On the right of a toy quadcopter's nose sits a hollow styling pod, the cheek. Coordinates are from the craft's centre: right is -x, nose is -y, z is up from the ground.

It stands on a flat plate at z = 30 and is held from below by two 1.4 mm tapping screws at (-17.6, -33) and (-17.8, -4.5). Around each screw the plate has a ring 0.9 mm high with a 3.3 mm bore. Inboard, keep outside x = -11.7 ahead of y = -24, and outside x = -10.3 aft of it. Aft, a block begins at y = 1.6. The propeller sweeps over the outer part at z = 43.5 and above.

The flank must take a separate pale panel, 19 mm long, between y = -29 and -10, from the plate up to z = 38.6, set in a flat wall.

It sees handling, and about 1 N from its own weight in a hard landing. The surface should look like spacecraft plating without paint. 50,000 a year.

Looks and clearance shape this part more than load does. Black ABS, injection moulded, gives the colour and the surface detail in one step.

The pod is a smooth shell with 1.3 mm walls, open underneath. It runs from y = -50 to 1.2 and rises from 31.2 mm at the tip to 42.3 mm, so it stays under the blades.

The outer flank is cut flat at x = -24.6, leaning in by 1°, because a flat panel needs a flat wall. The panel's notch goes right through that wall and is open at the bottom.

Two 3.2 mm bosses hang from the roof down to the plate. They enter the rings with 0.1 mm play and have pilot holes 5 mm deep.

Grooves 0.6 mm wide and 0.3 mm deep, with a recess and a row of raised bars, make the plating. The slender tip ahead of about y = -45 is solid.

CAD program (build123d, mm):

```python
"""Right cheek."""

import functools
import math
from build123d import *

TOP = 50  # well above the cheek's roof
SILL = 29
WALL, DRAFT, BOSS_DRAFT = 1, 1, 0.6
PILOT_D = 1.1
BOSS_D = 3.2
GROOVE_W = 0.6
GROOVE_DEPTH = 0.3
PLATE_TOP = SILL + WALL
CHEEK = [(-50, 12.8, 15, 31.2), (-45.5, 12.2, 19.4, 33.4), (-38.5, 12, 22.8, 36.2), (-30, 12, 24.9, 39.2),
         (-21.5, 11.8, 25.5, 41.4), (-13.5, 11.5, 25.4, 42.3), (-6, 11.4, 24.4, 42.2), (1.2, 11.4, 22.2, 41.2)]
CHEEK_FLAT_X, CHEEK_WALL, CHEEK_SCREWS = 24.6, 1.3, [(17.6, -33), (17.8, -4.5)]
CHEEK_TIP_GROOVES = [((13.8, -48.5), (14, -34)), ((15, -47.5), (15.6, -38)), ((16.4, -46.5), (17.4, -38)), ((17.9, -45), (19.4, -38)), ((19.6, -43.4), (21.2, -38))]
CHEEK_TOP_GROOVES = [((x + 0.8, -17), (x, -7)) for x in (15.8, 17.4, 19, 20.6, 22.2)]
CHEEK_EDGE_SEAMS = [((21.4, -36), (23, -22)), ((14, -32.5), (14, -8))]
CHEEK_RECESS = [(17.6, -35.5), (20.4, -35.5), (20.8, -27), (18.4, -18.5), (15.4, -18.5), (15.4, -23)]
CHEEK_SEAM_Y = (-5.8, -0.4)
CHEEK_STUD_X, CHEEK_STUD_Y, CHEEK_STUDS, CHEEK_STUD_PITCH = (18.6, 20), -34.4, 6, 1.3
PANEL = [(-29, PLATE_TOP), (-10, PLATE_TOP), (-10.4, 36.2), (-13.4, 38.6), (-22, 37.8), (-28.8, 36)]  # y, z


def lean(height, angle=DRAFT):
    return abs(height) * math.tan(math.radians(angle))


def inset(points, by):
    """An anticlockwise polygon with each side moved inward."""
    moved = []
    for before, here, after in zip([points[-1], *points], points, [*points[1:], points[0]]):
        a, b = ((Vector(q) - Vector(p)).normalized().rotate(Axis.Z, 90) for p, q in ((before, here), (here, after)))
        corner = Vector(here) + (a + b) * (by / (1 + a.dot(b)))
        moved.append((corner.X, corner.Y))
    return moved


def polygon(points, plane=Plane.XY):
    return Face(Wire.make_polygon([plane.from_local_coords(tuple(p)) for p in points]))


def level(z):
    return Plane.XY.offset(z)


def upright(points, y, foot=0, tilt=0):
    """Points (x, z) across the craft at y; tilt leans them toward +Y from the height foot up."""
    return [Vector(x, y + (z - foot) * math.tan(math.radians(tilt)), z) for x, z in points]


def lofted(sections, ruled=True):
    with BuildPart() as body:
        loft(sections, ruled=ruled)
    return body.part


def block(plan, z0, z1, draft=DRAFT):
    """The plan at z0, drawn to z1 with draft."""
    return lofted([polygon(plan, level(z0)), polygon(inset(plan, lean(z1 - z0, draft)), level(z1))])


def post(d, root, tip, at=(0, 0), draft=BOSS_DRAFT):
    """A round boss or core pin, d across at its tip."""
    with BuildPart() as body:
        revolve(polygon([(0, root), (d / 2 + lean(tip - root, draft), root), (d / 2, tip), (0, tip)], Plane.XZ), Axis.Z)
    return body.part.moved(Location((*at, 0)))


def seat(d, mouth, floor, at=(0, 0), lead=0.2, draft=0):
    """A hole with a lead-in at its mouth, d across halfway down."""
    way, taper = math.copysign(lead, floor - mouth), lean(floor - mouth, draft) / 2
    with BuildPart() as body:
        revolve(polygon([(0, mouth), (d / 2 + taper + lead, mouth), (d / 2 + taper, mouth + way), (d / 2 - taper, floor), (0, floor)], Plane.XZ), Axis.Z)
    return body.part.moved(Location((*at, 0)))


def pilot(mouth, floor, at):
    """The cored hole in which a tapping screw cuts its thread."""
    return seat(PILOT_D, mouth, floor, at, draft=BOSS_DRAFT)


def stroke(start, end, width=GROOVE_W):
    """The plan of a straight groove."""
    a, b = Vector(start), Vector(end)
    side = (b - a).normalized().rotate(Axis.Z, 90) * (width / 2)
    return [(p.X, p.Y) for p in (a - side, b - side, b + side, a + side)]


def engraving(body, plans):
    """What lies within the plans, down to a groove's depth under the body's top."""
    with BuildPart() as cutter:
        extrude([polygon(plan, level(PLATE_TOP + 0.2)) for plan in plans], TOP, dir=(0, 0, 1))
        add(body.moved(Location((0, 0, -GROOVE_DEPTH))), mode=Mode.SUBTRACT)
    return cutter.part


def cheek_side(x):
    """The cheek's flat flank, or a plane parallel to it; its coordinates are y and z."""
    return Plane((x + lean(PLATE_TOP), 0, 0), x_dir=(0, 1, 0), z_dir=(1, 0, lean(1)))


@functools.cache
def cheek_body(wall=0):
    """The left cheek, or with a wall the room in it."""
    rows = [(*CHEEK[1][:3], CHEEK[1][3] - 0.2 * wall), *CHEEK[2:]] if wall else CHEEK
    sections = []
    for row, end in zip(rows, (1, *[0] * (len(rows) - 2), -1)):
        y, inner, outer, top = row
        edge = min(0.24 * (outer - inner), 0.4 * (top - PLATE_TOP))
        knee, draft = top - edge - 0.45 * wall, lean(top - edge - PLATE_TOP, 2)
        points = [(outer - wall, PLATE_TOP), (outer - wall - draft, knee), (outer - edge - 0.45 * wall, top - wall),
                  (inner + edge + 0.45 * wall, top - wall), (inner + wall + draft, knee), (inner + wall, PLATE_TOP)]
        sections.append(polygon(upright(points, y - wall * (end < 0), PLATE_TOP, end * 2)))
    with BuildPart() as body:
        loft(sections)
        split(bisect_by=cheek_side(CHEEK_FLAT_X - wall), keep=Keep.BOTTOM)
    return body.part


def panel_notch():
    with BuildPart() as notch:
        extrude(polygon(PANEL, cheek_side(CHEEK_FLAT_X + 1)), CHEEK_WALL + 1.5, dir=(-1, 0, 0))
    return notch.part


@functools.cache
def make_cheek_left():
    grooves = [stroke(*ends) for ends in (*CHEEK_TIP_GROOVES, *CHEEK_TOP_GROOVES, *CHEEK_EDGE_SEAMS)]
    seams = [stroke((13.4, y), (21.4, y)) for y in CHEEK_SEAM_Y]
    studs = [stroke(*((x, CHEEK_STUD_Y + n * CHEEK_STUD_PITCH) for x in CHEEK_STUD_X)) for n in range(CHEEK_STUDS)]
    with BuildPart() as cheek:
        add(cheek_body())
        add(engraving(cheek_body(), [*grooves, *seams, CHEEK_RECESS]) - [block(plan, PLATE_TOP, TOP, 0) for plan in studs], mode=Mode.SUBTRACT)
        add(cheek_body(CHEEK_WALL), mode=Mode.SUBTRACT)
        add(panel_notch(), mode=Mode.SUBTRACT)
        for at in CHEEK_SCREWS:
            add(post(BOSS_D, TOP, PLATE_TOP, at) & cheek_body(CHEEK_WALL - 0.4))
            add(pilot(PLATE_TOP, PLATE_TOP + 5, at), mode=Mode.SUBTRACT)
    return cheek.part


@functools.cache
def make_cheek_right():
    with BuildPart() as cheek:
        add(make_cheek_left())
        mirror(about=Plane.YZ, mode=Mode.REPLACE)
    return cheek.part


result = make_cheek_right()
```
